On the turning head of a robot, the cable bundle passes round the outside of a motor and then climbs toward the arm. This part holds it at the turn and shields it from outside.

Datum: the first of two M8 threads in a flat, level pad on the head.

- The second thread is 50 further along, to the right as seen from outside the head. The pad is 88 long and 32 wide.
- The bundle is held by a pipe saddle for a 60 mm liner, with two M6 screws 86 apart.
- The saddle's middle lies 165 along from the datum and 66 above the pad. Its seat is upright, 60 outward from the row of threads, and the bundle lies on the inner side of that seat.
- The bundle climbs at 28 degrees here.
- Pull of the cables: about 100 N in any direction.
- Nothing the cables can touch may be sharp.

An upright plate outside the bundle does two jobs: the saddle is screwed to its inner face, and the plate keeps knocks off the cables. Its lower edge is bent in to make the foot, so one laser-cut and bent piece is enough.

The foot is 90 mm wide and reaches 76 mm in under the plate, far enough to cover both M8 screws. The plate starts flush with the foot's end, runs 230 mm along and rises to 146, tilted in outline so that both M6 threads, set on the saddle's slope, have metal round them.

S235, 6 mm thick, takes these threads without nuts. A pull of 100 N across the plate at saddle height puts 6.6 N m into the bend, about 12 MPa over its 90 mm width. The saddle also sits 135 mm beyond the foot's middle, so the same pull twists the bend with 13.5 N m, about 12.5 MPa in shear. Together they count as some 25 MPa, against a yield point of 235.

The plate's free corners are rounded in outline, from 6 mm up to 30, and the piece is powder-coated. Across the 6 mm thickness, though, the laser leaves the edges square, and powder coat does not blunt them. Corners rounded in outline alone would miss the need that nothing the cables can touch is sharp, so all outer edges are also rounded to 1 mm, on the flat blank before it is bent and coated. The notch beside the foot has a 3 mm corner, so that this rounding runs on unbroken. The holes stay square: the saddle and the heads of the foot's screws cover them on the cables' side.

The model, in build123d:

```python
"""Cable guide.

The upright plate lies flat here: x runs along, y is up and z points outward.
The origin is on the saddle's seat at the pad's level; the brief's datum is at (15, 0, -60).
"""

import math
from build123d import *

SHEET, THICK, HEAVY = 4, 6, 10
BEND_R = {SHEET: 4, THICK: 8, HEAVY: 16}
EDGE_R = 1  # the cables may touch the edges, and powder coat does not blunt them
CLEARANCE = {3: 3.4, 4: 4.5, 5: 5.5, 6: 6.6, 8: 9, 10: 11, 12: 13.5, 16: 17.5, 20: 22}
GUIDE_SCREWS = [(15, 60), (65, 60)]
GEARBOX_BACK = 135
SADDLE_SPAN = 86
MODULE_HOME = 160  # from here to HOOK_FOLD: only for another piece, the puller hook
SLIDE_X, END_BLOCK, CARRIAGE_LENGTH = (-48, 842), 25, 90
CARRIAGE_X = SLIDE_X[0] + END_BLOCK + CARRIAGE_LENGTH / 2
HOOK_FOLD = MODULE_HOME - HEAVY - BEND_R[HEAVY] - CARRIAGE_X
CUT = Mode.SUBTRACT


def point(axis, level, uv=(0, 0)):
    k = "XYZ".index(axis)
    return Vector(*uv[:k], level, *uv[k:2])


def facing(way, level, uv=(0, 0)):
    """A place whose z points that way, such as "-Y"."""
    return Location(Plane(point(way[1], level, uv), x_dir=point(way[1], 0, (1, 0)), z_dir=point(way[1], int(way[0] + "1"))))


def spots(way, level, points):
    return [facing(way, level, p) for p in points]


def placed(frame, points):
    return [tuple((frame * Pos(*p)).position)[:2] for p in points]


def outline(corners):
    """A face through corners (u, v) or (u, v, radius)."""
    runs = []
    for before, here, after in zip([corners[-1], *corners], corners, [*corners[1:], corners[0]]):
        p = Vector(here[:2])
        a, b = (Vector(before[:2]) - p).normalized(), (Vector(after[:2]) - p).normalized()
        r, half = (here[2] if len(here) > 2 else 0), math.radians(a.get_angle(b)) / 2
        runs.append([p + a * (r / math.tan(half)), p + (a + b).normalized() * (r / math.sin(half) - r), p + b * (r / math.tan(half))] if r else [p])
    edges = []
    for run, following in zip(runs, [*runs[1:], runs[0]]):
        edges += [Edge.make_three_point_arc(*run)] if len(run) > 1 else []
        edges += [Edge.make_line(run[-1], following[0])] if (run[-1] - following[0]).length > 1e-6 else []
    face = Face(Wire(edges))
    return face if face.normal_at().Z > 0 else outline(corners[::-1])


def oblong(u0, u1, v0, v1, r=0):
    return outline([(u0, v0, r), (u1, v0, r), (u1, v1, r), (u0, v1, r)])


def holes(places, profile):
    tool = Solid.revolve(Plane.XZ * outline(profile), 360, Axis.Z)
    add([at * tool for at in places], mode=CUT)


def drilled(places, d, depth):
    holes(places, [(0, 0), (d / 2, 0), (d / 2, -depth), (0, -depth)])


def flange_frame(fold, t=THICK):
    """Of a fold (start, end, angle) on a sheet's edge: the edge's frame, the bend's axis in it, and the flange's frame (x outward, y along the edge)."""
    start, end, angle = fold
    edge = Pos(*start) * Rot(0, 0, math.degrees(math.atan2(end[1] - start[1], end[0] - start[0])) - 90)
    height = t + BEND_R[t] if angle > 0 else -BEND_R[t]
    return edge, Axis((0, 0, height), (0, -angle, 0)), edge * Pos(0, 0, height) * Rot(0, -angle, 0) * Pos(0, 0, -height)


def flange(fold, sketch, points=(), d=0, t=THICK):
    edge, axis, frame = flange_frame(fold, t)
    add(edge * Solid.revolve(Plane.YZ * oblong(0, math.dist(*fold[:2]), 0, t), abs(fold[2]), axis))
    add(frame * Solid.extrude(sketch, (0, 0, t)))
    if points:
        drilled([frame * Pos(*p, t) for p in points], d, t)


def flat_plate(sketch, t, *patterns):
    with BuildPart() as plate:
        extrude(sketch, t)
        for points, d in patterns:
            drilled(spots("+Z", t, points), d, t)
    return plate.part


FOLDS = {
    "base bracket": [((-23, 56), (-23, -56), -90)],
    "riser bracket": [((66, 54), (66, -54), 90), ((70, -91), (150, -91), 90)],
    "cable guide": [((0, 14), (90, 14), -90)],
    "cable rail": [((92, -440), (92, 100), -90)],
    "elbow bracket": [((GEARBOX_BACK - 14, 280), (GEARBOX_BACK - 14, 440), -90)],
    "motor guard": [((-162, 118), (-162, -124), 76), ((-128, -130), (-50, -130), 90)],
    "puller hook": [((HOOK_FOLD, -30), (HOOK_FOLD, 30), 90)],
}
SADDLE_HOLES = [(-SADDLE_SPAN / 2, 0), (SADDLE_SPAN / 2, 0)]
GUIDE_CLAMP = Pos(180, 66) * Rot(0, 0, -62)

with BuildPart() as guide:
    add(flat_plate(outline([*FOLDS["cable guide"][0][:2], (90, 20, 3), (205, 20, 6), (232, 108, 10), (162, 150, 20), (120, 118, 20), (45, 116, 30), (0, 68, 20)]), THICK, (placed(GUIDE_CLAMP, SADDLE_HOLES), 6)))
    flange(FOLDS["cable guide"][0], outline([(0, 0), (68, 0, 6), (68, 90, 6), (0, 90)]), [(y - BEND_R[THICK], x) for x, y in GUIDE_SCREWS], CLEARANCE[8])
    # The six largest faces are the sheet's two sides; an edge that two of them share only borders the bend, and stays
    rim = [edge for side in guide.faces().sort_by(SortBy.AREA)[-6:] for edge in side.outer_wire().edges()]
    fillet([edge for edge in rim if rim.count(edge) == 1], EDGE_R)

result = guide.part
```
